A valve actuator stands on two posts, and this part ties the posts to the valve's bonnet. Measured from the valve's axis, the bonnet has a 35 mm neck that must pass through and four M8 screws on a 50 mm circle, two of them in line with the posts; the posts stand 50 mm to either side, each with a 12 mm shoulder on top of the part and an M8 stud that reaches 15.5 mm down from that shoulder and still needs 8 mm for washer and nut. The stem force pulls or pushes the posts with 1.3 kN in all under power and 2.5 kN by hand, in damp plant rooms, and we need 10,000 a year.

Each post brings 1,250 N at 25 mm from the nearest valve screw. The section through that screw's hole is about 43.5 mm wide, so 6 mm of S235 sees 1,250 x 25 / 261 = 120 MPa, half its yield. At 4 mm it would be 270 MPa and bend for good. The stud's length allows up to 7.5 mm, so 6 mm fits.

The outline follows the load: a disc of 35 mm radius round the neck, and straight tangents to 10 mm ends round the studs. A die blanks it and pierces the 35.5 mm neck bore. The six screw holes are drilled in a jig instead, because the metal beside them is thinner than the sheet: only 3 mm between a valve hole and the bore, and 5.8 mm outside a stud hole. Punched, those lands would bulge. The holes are 8.5 mm for the valve's screws and 8.4 mm for the studs. Zinc plating follows.

The model, in CadQuery:

```python
"""Flange."""

import math
import cadquery as cq

PILLAR_X = 50
FLANGE_T, FLANGE_R, FLANGE_END_R = 6, 35, 10
NECK_BORE, VALVE_PCD, VALVE_HOLE = 35.5, 50, 8.5  # the valve bonnet's neck and its four M8 screws
STUD_HOLE = 8.4


def polar(radius, angle, centre=(0, 0)):
    return centre[0] + radius * math.cos(math.radians(angle)), centre[1] + radius * math.sin(math.radians(angle))


def web_outline(radius, lobe_x, lobe_r):
    """A circle with a smaller lobe on either side, joined by straight tangents."""
    turn = math.degrees(math.acos((radius - lobe_r) / lobe_x))
    right, left = (lobe_x, 0), (-lobe_x, 0)
    return (
        cq.Workplane("XY")
        .moveTo(*polar(lobe_r, -turn, right))
        .threePointArc((lobe_x + lobe_r, 0), polar(lobe_r, turn, right))
        .lineTo(*polar(radius, turn))
        .threePointArc((0, radius), polar(radius, 180 - turn))
        .lineTo(*polar(lobe_r, 180 - turn, left))
        .threePointArc((-lobe_x - lobe_r, 0), polar(lobe_r, 180 + turn, left))
        .lineTo(*polar(radius, 180 + turn))
        .threePointArc((0, -radius), polar(radius, -turn))
        .close()
    )


flange = (
    web_outline(FLANGE_R, PILLAR_X, FLANGE_END_R)
    .extrude(FLANGE_T)
    .faces(">Z")
    .workplane(origin=(0, 0, FLANGE_T))
    .hole(NECK_BORE)
    .faces(">Z")
    .workplane(origin=(0, 0, FLANGE_T))
    .polarArray(VALVE_PCD / 2, 0, 360, 4)
    .hole(VALVE_HOLE)
    .faces(">Z")
    .workplane(origin=(0, 0, FLANGE_T))
    .pushPoints([(PILLAR_X, 0), (-PILLAR_X, 0)])
    .hole(STUD_HOLE)
)

result = flange
```
